Cover over a drone's battery. It guards the pack's sides and top, and must let heat out. z = 0 is the top of the tray under it; x runs lengthwise from the drone's centre.

- Pack: up to 225 x 150 x 105 mm and 4 kg; it may lean on a wall with 40 N.
- Rails on the tray: outer faces at y = ±84.5, with M2.5 threads at z = 3 and x = -99, -46.5, 6, 58.5 and 111.
- Moulded end cap from x = -111 outward, with M3 screws through the roof at (-105.5, ±45).
- The pack slides in at the other end. Two straps, 20 x 1.5 mm, close it at x = 113.5, y = ±40, through the roof.
- A battery plug, 22 mm wide, lies on the roof, held by a 3.6 mm cable tie at x = 102.
- Room: 190 mm wide, 130 mm high.
- Spray and sun; light. 2,000 a year.

Two walls and a roof are one folded sheet, and at 2,000 a year laser cutting and bending needs no special tools. I use 1.5 mm 5052-H32, which bends to a 1.5 mm inside radius without cracking.

The walls' inner faces meet the rails at ±84.5 mm, so the hood is 172 mm wide. It is 120 mm high and 232.5 mm long. Each shoulder is an 8.5 mm bevel made by two 45 degree bends, four in all.

Slanted openings, 8.3 mm wide along the wall, let heat out and save weight. The bars between them are 6.7 mm wide, and the long openings are broken by cross pieces, so that a leaning pack meets a lattice and not loose strips.

The other holes follow the neighbours: five 2.8 mm holes a side for the rails, two of 3.4 mm for the end cap, two 23 x 3 mm strap slots, and two small slots beside the plug for its tie. Powder coating keeps spray off the metal.

The part in CadQuery (millimetres):

```python
"""Hood."""

import math
import cadquery as cq

M3_CLEAR = 3.4
M25_CLEAR = 2.8
TIE_W = 3.6
TIE_T = 1.2
CAGE_X = (-111, 121.5)
CAGE_HALF = 86
CAGE_H = 120
CAGE_BEVEL = 8.5
HOOD_T = 1.5
HOOD_BEND = 1.5
RAIL = 6
RAIL_XS = [6 + 52.5 * k for k in range(-2, 3)]
VENT_PITCH, VENT_W, VENT_X, VENT_FIELD = 17.75, 8.3, -104.5, (-101, 112)
VENTS = {  # each diagonal of a side wall: its openings, from and to, above the tray
    -5: ((89, 105),), -4: ((68, 84), (89, 105)), -3: ((50, 69.5), (74, 84), (89, 105)),
    -2: ((32, 51), (55.5, 69.5), (74, 95.5), (100, 105)), -1: ((18, 32.5), (37, 69.5), (74, 88.5), (95, 105)),
    0: ((7, 17.5), (22.5, 51), (55.5, 84), (89, 105)), 1: ((7, 32.5), (37, 51), (55.5, 69.5), (74, 88.5), (95, 105)),
    2: ((7, 32.5), (37, 51), (55.5, 84), (89, 105)), 3: ((7, 17.5), (22.5, 69.5), (74, 95.5), (100, 105)),
    4: ((7, 32.5), (37, 51), (55.5, 95.5), (100, 105)), 5: ((7, 17.5), (22.5, 69.5), (74, 84), (89, 105)),
    6: ((7, 32.5), (37, 51), (55.5, 95.5), (100, 105)), 7: ((7, 17.5), (22.5, 69.5), (74, 84), (89, 96)),
    8: ((7, 32.5), (37, 51), (55.5, 69.5)), 9: ((7, 51),), 10: ((7, 17.5), (22.5, 40)), 11: ((7, 22),)}
ROOF_ROWS = ((22, 44), (49, 70))
END_SCREWS = [(-105.5, side * 45) for side in (-1, 1)]  # plain holes in the hood; the screws' heads are sunk in the end cap, under the roof
STRAP_W = 20
STRAP_T = 1.5
STRAP_X = 113.5
STRAP_Y = 40
INLET_X, INLET_SIZE, INLET_WAIST = 108, (24, 22, 11), (-6, 0.8)  # a tie in its waist holds it on the roof


def vent(origin, low, high, lean=1):
    """One slanted opening, between the heights low and high, on the diagonal that starts at x = origin."""
    return [(origin + lean * low, low), (origin + lean * low + VENT_W, low), (origin + lean * high + VENT_W, high), (origin + lean * high, high)]


def wall_openings():
    vents = cq.Workplane("XZ")
    for k, openings in VENTS.items():
        for low, high in openings:
            vents = vents.polyline(vent(VENT_X + k * VENT_PITCH, low, high)).close()
    vents = vents.extrude(CAGE_HALF + 1, both=True)
    field = cq.Workplane("XY", origin=(sum(VENT_FIELD) / 2, 0, 0)).box(VENT_FIELD[1] - VENT_FIELD[0], 2 * CAGE_HALF + 4, 2 * CAGE_H)
    holes = (
        cq.Workplane("XZ")
        .pushPoints([(x, RAIL / 2) for x in RAIL_XS])
        .circle(M25_CLEAR / 2)
        .extrude(CAGE_HALF + 1, both=True)
    )
    return vents.intersect(field).union(holes)


def roof_openings():
    roof = cq.Workplane("XY", origin=(0, 0, CAGE_H - HOOD_T))
    vents = roof
    for low, high in ROOF_ROWS:
        for k in range(10):
            for side in (-1, 1):
                points = vent(k * VENT_PITCH - 71 + low, low, high, lean=-1)
                vents = vents.polyline([(x, side * y) for x, y in points]).close()
    vents = vents.extrude(HOOD_T)
    screws = cq.Workplane("XY", origin=(0, 0, CAGE_H - HOOD_T)).pushPoints(END_SCREWS).circle(M3_CLEAR / 2).extrude(HOOD_T)
    straps = (
        cq.Workplane("XY", origin=(0, 0, CAGE_H - HOOD_T))
        .pushPoints([(STRAP_X, -STRAP_Y), (STRAP_X, STRAP_Y)])
        .slot2D(STRAP_W + 3, 2 * STRAP_T, 90)
        .extrude(HOOD_T)
    )
    ties = (  # for the inlet's tie
        cq.Workplane("XY", origin=(0, 0, CAGE_H - HOOD_T))
        .pushPoints([(INLET_X + INLET_WAIST[0], side * (INLET_SIZE[1] / 2 - INLET_WAIST[1] + TIE_T / 2 + 0.5)) for side in (-1, 1)])
        .rect(TIE_W + 1.4, TIE_T + 1)
        .extrude(HOOD_T)
        .edges("|Z")
        .fillet(0.8)
    )
    return vents.union(screws).union(straps).union(ties)


def arch(inset, bottom, bevel):
    """The cage's section: upright walls and a roof with bevelled shoulders."""
    half, top = CAGE_HALF - inset, CAGE_H - inset
    return [(-half, bottom), (half, bottom), (half, top - bevel), (half - bevel, top), (bevel - half, top), (-half, top - bevel)]


def arch_block(inset, radius):
    return (
        cq.Workplane("YZ", origin=(CAGE_X[0], 0, 0))
        .polyline(arch(inset, 0, CAGE_BEVEL - inset * (2 - math.sqrt(2))))
        .close()
        .extrude(CAGE_X[1] - CAGE_X[0])
        .edges("|X and (not <Z)")
        .fillet(radius)
    )


hood = arch_block(0, HOOD_BEND + HOOD_T).cut(arch_block(HOOD_T, HOOD_BEND))
hood = hood.cut(wall_openings()).cut(roof_openings())

result = hood
```
